Behind a 250 A breaker in a battery cabinet, something must insulate live parts at up to 518 V from the earthed steel plate that carries them, and keep the breaker's arc room apart from the battery's hydrogen. Taking the breaker's centre as datum, its four M5 screws stand on 35 x 110 mm, and two insulators with M6 screws stand 62 mm to either side and 101 mm up; the live bars on them reach 107 mm sideways and 116 mm up, the breaker's terminal shield ends 110 mm down, earthed side walls stand at ±135 mm, the roof is 190 mm up, and the steel plate spans only from 88 mm below to 132 mm above. Fault current is 2.5 kA and the room reaches 40 C; 1,000 a year.

One flat sheet can insulate, and hold back the gas though not seal it out, if it is taller than the steel plate and lies under everything live.

- **Material:** GPO-3, a glass-polyester laminate, resists arcs and tracking and doesn't melt. It also doesn't creep much under the breaker's screws, which clamp it. At 2 mm it withstands far more than 518 V, and it is stiff enough to stand 50 mm free above the plate.
- **Process:** routed from sheet, as 1,000 flat pieces a year don't need a mould.
- **Outline:** 262 x 292 mm with 6 mm corners. It reaches 24 mm past the live bars at each side and leaves 4 mm to the side walls. It ends level with the terminal shield below and 8 mm short of the roof above.
- **Gas:** the screen is a baffle, not a seal. Hydrogen can still come round it, through the 8 mm slot under the roof and the 4 mm ones at the sides. So safety from ignition rests on the cabinet's vents, which thin the gas, and on distance: the nearest battery valve is 459 mm from the breaker's arc vents, and IEC 62485-2 asks for 28.8 x ∛(6 cells x 8 mA/Ah x 80 Ah) = 451 mm.
- **Holes:** six of 8 mm, for the breaker's four screws and the insulators' two. These hold the screen, so it needs no fixings of its own.

The model, in CadQuery:

```python
"""Arc screen. Lies between the earthed plate and all that is live, and is a baffle between the breaker's arc room and the battery's gas. The origin is behind the breaker's centre, on the screen's rear face; y is up."""

import cadquery as cq

BOTH = (-1, 1)
PANEL_HOLE = 8  # for M5 and M6 screws, with play
PLATE_Z = 1800
SCREEN_T = 2
BREAKER_X = -125
BREAKER_Z = 1778
BREAKER_POLE = 35
BREAKER_HOLES = [(sx * BREAKER_POLE / 2, sy * 55) for sx in BOTH for sy in BOTH]
PAD_RISE = 71
SHIELD_TO = 110
BAR_RISE = 30
BAR_POST_X = 27
BAR_Z = BREAKER_Z + PAD_RISE + BAR_RISE
CHEEK_Z = 1828
CHEEK_H = 264
GUARD_W = 262
GUARD_TOP = CHEEK_Z + CHEEK_H / 2 - PLATE_Z
GUARD_R = 6
INSULATOR_X = [BREAKER_X + s * (BREAKER_POLE + BAR_POST_X) for s in BOTH]
SCREEN_TOP = PLATE_Z + GUARD_TOP - BREAKER_Z
SCREEN_HOLES = BREAKER_HOLES + [(x - BREAKER_X, BAR_Z - BREAKER_Z) for x in INSULATOR_X]

holes = cq.Workplane("XY").pushPoints(SCREEN_HOLES).circle(PANEL_HOLE / 2).extrude(SCREEN_T)

screen = (
    cq.Workplane("XY", origin=(0, -SHIELD_TO, 0))
    .box(GUARD_W, SHIELD_TO + SCREEN_TOP, SCREEN_T, centered=(True, False, False))
    .edges("|Z")
    .fillet(GUARD_R)
    .cut(holes)
)

result = screen
```
